This wheel runs along an aluminium beam under a handrail robot and stops the robot from rolling round its rail.

- Datum: the lower face of its bearing, on the vertical axle; z up.
- Bearing: 624, 4 × 13 × 5 mm, from z = 0 to 5. It must stay in the wheel without a separate retainer.
- The beam's face is 22.9 mm from the axle. Its plain strip between two slots runs from z = −3 to 11.
- A fixed bush, 6.5 mm across, stands on the bearing's inner ring and widens to 10 mm at z = 10.
- A pan surrounds the wheel: floor at z = −3, wall 24 mm from the axle.
- Load: 6.5 N all the time, 175 N when somebody tugs the robot.
- Speed 2 m/s. It must run quietly in a museum.
- Ten a year.

Quiet running on bare aluminium calls for a soft tread, so the whole wheel is hard polyurethane, turned from rod. At ten a year a mould for one wheel makes no sense.

It is 46 mm across. With the axle 22.9 mm from the beam, the tread is squeezed by 0.1 mm and always touches. At 2 m/s it turns at 830 rpm. It is 9 mm wide, from z = −1 to 8, so it stays on the plain strip and 2 mm below the bush's wide end. Its edges have 1 mm chamfers.

The material's stretch holds the bearing. The seat is 12.7 mm for a 13 mm ring. Below it a 1 mm lip closes to 12 mm, and above it a shoulder closes to 11 mm. The bearing is pushed in past the lip, which springs back behind it. The 11 mm hole leaves over 2 mm round the bush.

The part in CadQuery (millimetres):

```python
"""Steady wheel."""

import cadquery as cq

SEAT_HOLE = 11
ROLLER_BEARING = (4, 13, 5)
ROLLER_SEAT, ROLLER_LIP_D, ROLLER_LIP = 12.7, 12, 1  # the treads are stretched over their bearings and close behind them
STEADY_D = 46
STEADY_H = 8
LEAD_IN = 0.3


def bearing_nest():
    """The bearing stands on z = 0, between the lip and the shoulder."""
    hole = cq.Workplane("XY").circle(SEAT_HOLE / 2).extrude(STEADY_H)
    seat = cq.Workplane("XY").circle(ROLLER_SEAT / 2).extrude(ROLLER_BEARING[2])
    lip = cq.Workplane("XY").circle(ROLLER_LIP_D / 2).extrude(-ROLLER_LIP)
    return hole.union(seat).union(lip)


wheel = (
    cq.Workplane("XY", origin=(0, 0, -ROLLER_LIP))
    .circle(STEADY_D / 2)
    .extrude(ROLLER_LIP + STEADY_H)
    .edges("%CIRCLE")
    .chamfer(1)
    .cut(bearing_nest())
    .faces("<Z")
    .edges(cq.selectors.RadiusNthSelector(0))
    .chamfer(LEAD_IN)
)

result = wheel
```
